The moving contact of a 16 A breaker pole carries the current from a 2.5 mm² flexible lead, welded on near the pivot, to a fixed silver contact 4 mm wide. All places are from the 2 mm pivot pin. The carrier's 2.4 mm post, from which it hangs, is 1 mm above and 12.5 mm in front; the fixed contact's face is 3.9 mm below and 21 mm behind. A compression spring, 5.2 mm outside and 3.8 mm inside, pushes down with up to 23 N at 2.7 mm above and 5.6 mm in front. After the contacts meet, the post moves on 1.3 mm, so the arm shifts 0.8 mm upwards over the pin. A trip lever strikes the lower edge 3.9 mm below and 12.5 mm behind. The gap across the pole is 1.8 mm. Yearly need: 1.2 million.

Current and a narrow gap point to a flat blank. It is stamped from 1.5 mm copper and silver plated, which keeps the touching surface from oxidising while the plating lasts. Switching arcs burn the thin silver off the nose, and bare copper then meets the fixed contact, so the heating at 16 A must also be measured on a pole with worn contacts.

The arm hangs by a 2.52 mm hole on the post. Round the pivot pin it has a slot 2.2 mm wide and 3.3 mm long, so it can shift the 0.8 mm while the spring keeps pressing the contacts. The spring pushes between post and contact, and that turns the nose on to the fixed contact. The slot leaves about 1.65 mm of copper on each side: 3.3 x 1.5 = 5 mm², or 3.2 A/mm² at 16 A.

The nose is rounded to 2.2 mm radius, so it still touches at a clean line when the arm tilts. A spigot 2.8 mm wide and 2 mm high holds the spring; across its corners it is 3.2 mm, inside a 3.8 mm bore. The lower edge runs straight where the trip lever hits it.

The part in FreeCAD (millimetres):

```python
"""Contact arm. Hangs on the carrier's post; its slot on the pivot pin gives the overtravel.

The origin is on the pivot pin's axis, with the contacts just touching; X points up and Y to the front.
Only CONTACT and PIVOT are measured from elsewhere in the pole, and just their difference is used.
"""

import FreeCAD as App
import Part
from FreeCAD import Vector

PLAY = 0.2
PIN_D = 2
CONTACT = Vector(50.6, 25.5, 0)
PIVOT = Vector(54.5, 46.5, 0)
POST = Vector(1, 12.5, 0)
POST_D = 2.4
ARM_T, ARM_NOSE, ARM_EDGE, SEAT, SEAT_TILT = 1.5, 2.2, 3.9, Vector(2.7, 5.6, 0), -7


def disc(at, radius):
    return Part.makeCylinder(radius, ARM_T, at)


def slot(center, point, width):
    """Slot about center, with the middle of one round end at point."""
    r = width / 2
    other = center * 2 - point
    along = (point - other).normalize()
    side = Vector(-along.y, along.x, 0) * r
    outline = Part.Wire([
        Part.LineSegment(other + side, point + side).toShape(),
        Part.Arc(point + side, point + along * r, point - side).toShape(),
        Part.LineSegment(point - side, other - side).toShape(),
        Part.Arc(other - side, other - along * r, other + side).toShape(),
    ])
    return Part.Face(outline).extrude(Vector(0, 0, ARM_T))


nose = CONTACT - PIVOT + Vector(ARM_NOSE, 0, 0)
tilt = App.Rotation(Vector(0, 0, 1), SEAT_TILT)
seat = [SEAT + tilt.multVec(Vector(x, y, 0)) for x, y in ((0, -3.2), (0, -1.4), (2, -1.4), (2, 1.4), (0, 1.4), (0, 3.2))]

points = [
    nose + Vector(ARM_NOSE, 0, 0),
    Vector(3.3, -4, 0),
    *seat,
    POST + Vector(2.7, 0, 0),
    POST - Vector(2.7, 0, 0),
    Vector(-ARM_EDGE, 2, 0),
    Vector(-ARM_EDGE, -14, 0),
    nose - Vector(1, 0, 0),
]
arm = Part.Face(Part.makePolygon(points + points[:1])).extrude(Vector(0, 0, ARM_T))
arm = arm.multiFuse([disc(nose, ARM_NOSE), disc(POST, 2.7)]).removeSplitter()

corners = [p + Vector(0, 0, ARM_T / 2) for p in seat[1:5]]
arm = arm.makeFillet(0.4, [e for e in arm.Edges if any((e.CenterOfMass - p).Length < 0.01 for p in corners)])

arm = arm.cut(disc(POST, POST_D / 2 + 0.06))
arm = arm.cut(slot(Vector(-0.6, 0.05, 0), Vector(-0.05, 0, 0), PIN_D + PLAY))

result = arm
Part.show(result)
```
